Users of a bath mixer swing this piece left or right to choose bath or shower.

- It sits on an 8 mm square stud, 11 mm long and 10.5 mm over its rounded corners, which points out of the wall. A fixed cone, 22.6 mm across at its top, ends 0.5 mm behind the start of the stud.
- It stands upright at rest, swings 35 degrees each way in use and 43 degrees when forced.
- Turning the stud takes 0.75 N·m at 3 bar; the hand should then feel no more than 16 N.
- A hard hand applies 6 N·m.
- The tap handles sweep circles of 37.5 mm radius, centred 75 mm left and right of the stud at the same height. Keep fingers' room of 10 mm from them, even when forced.
- It must come off for service, with its fixing out of sight.
- Chromed metal, 20,000 a year.

At 16 N the grip must be at least 47 mm from the stud. I put a 14 mm ball at 56.5 mm, which needs 13 N. Forced to 43 degrees, the ball still passes the handles' circles with about 11 mm between.

A ball, a slim arm and a round hub in one piece suit hot forging: brass CW617N, parted through hub and arm, then machined and chromed. The arm is about 8 mm thick and blends into the hub with a 2.5 mm radius. A 6 N·m hand is 106 N at the ball, and the arm's root bears 106 × 44 / 50, about 90 MPa.

The hub starts 22.4 mm across, matching the cone behind it, and is domed in front. Its broached socket is 8.1 mm square and 12 mm deep, with a deeper pilot hole for the chips. An M5 set screw from below, hidden from the user, presses on a flat of the stud.

The part in FreeCAD (millimetres):

```python
"""Lever."""

import math

import FreeCAD as App
import Part
from FreeCAD import Vector

CONE_L = 18
CONE = [(14.8, 0), (14.8, 2, 3), (11.3, CONE_L)]
LEVER_Z, LEVER_HUB, LEVER_L, LEVER_BALL, LEVER_NECK, LEVER_WAIST = 12, 10.3, 56.5, 7, 4, 30
SQUARE = 8
SQUARE_PLAY = 0.1
SQUARE_SOCKET = 12
PILOT_D = 8.2
PILOT_L = 14.5
SET_D = 5
SET_Z = 6


def club(neck, ball, waist, length):
    """An arm along Z that swells from its neck into a ball."""
    lean = math.radians(14)
    foot = Vector(neck + 0.6, 0, 0)
    joint = Vector(ball * math.cos(lean), 0, length - ball * math.sin(lean))
    tip = Vector(0, 0, length + ball)
    side = Part.BSplineCurve()
    side.interpolate(
        Points=[foot, Vector(neck, 0, waist), joint],
        InitialTangent=Vector(-0.05, 0, 1),
        FinalTangent=Vector(math.sin(lean), 0, math.cos(lean)),
    )
    profile = Part.Wire([
        Part.LineSegment(Vector(0, 0, 0), foot).toShape(),
        side.toShape(),
        Part.Arc(joint, Vector(ball, 0, length), tip).toShape(),
        Part.LineSegment(tip, Vector(0, 0, 0)).toShape(),
    ])
    return Part.Face(profile).revolve(Vector(0, 0, 0), Vector(0, 0, 1), 360)


def square_socket():
    """A broached socket with chip room, and the M5 hole of its set screw."""
    # the pilot hole, with the drill's point beyond
    pilot = Part.makeCylinder(PILOT_D / 2, PILOT_L)
    point = Part.makeCone(PILOT_D / 2, 0, 0.3 * PILOT_D, Vector(0, 0, PILOT_L))
    width = SQUARE + SQUARE_PLAY
    square = Part.makeBox(width, width, SQUARE_SOCKET, Vector(-width / 2, -width / 2, 0))
    screw = Part.makeCylinder(SET_D / 2, 2 * LEVER_HUB, Vector(0, 0, SET_Z), Vector(0, -1, 0))
    return pilot.multiFuse([point, square, screw])


def lever_outside():
    nose = LEVER_Z + LEVER_HUB - 0.5
    foot = CONE[-1][0] - 0.1
    radius = LEVER_HUB - 0.6

    # the nose's outer corner is rounded, tangent to the cone and to the flat top
    lean = math.atan2(foot - radius, nose)
    setback = radius * math.tan((math.pi / 2 - lean) / 2)
    center = Vector(radius - setback, 0, nose - radius)

    def on_round(angle):
        return center + Vector(radius * math.cos(angle), 0, radius * math.sin(angle))

    start, end = on_round(lean), on_round(math.pi / 2)
    profile = Part.Wire([
        Part.LineSegment(Vector(0, 0, 0), Vector(foot, 0, 0)).toShape(),
        Part.LineSegment(Vector(foot, 0, 0), start).toShape(),
        Part.Arc(start, on_round((lean + math.pi / 2) / 2), end).toShape(),
        Part.LineSegment(end, Vector(0, 0, nose)).toShape(),
        Part.LineSegment(Vector(0, 0, nose), Vector(0, 0, 0)).toShape(),
    ])
    hub = (
        Part.Face(profile)
        .revolve(Vector(0, 0, 0), Vector(0, 0, 1), 360)
        .rotated(Vector(0, 0, 0), Vector(0, 0, 1), -90)
    )
    arm = (
        club(LEVER_NECK, LEVER_BALL, LEVER_WAIST, LEVER_L)
        .rotated(Vector(0, 0, 0), Vector(1, 0, 0), -90)
        .translated(Vector(0, 0, LEVER_Z))
    )
    # the seam where the arm leaves the hub is rounded
    body = hub.fuse(arm)
    box = App.BoundBox(-6, 8, LEVER_Z - 6, 6, 12, LEVER_Z + 6)
    seam = [edge for edge in body.Edges if box.isInside(edge.BoundBox)]
    return body.makeFillet(2.5, seam)


result = lever_outside().cut(square_socket())
Part.show(result)
```
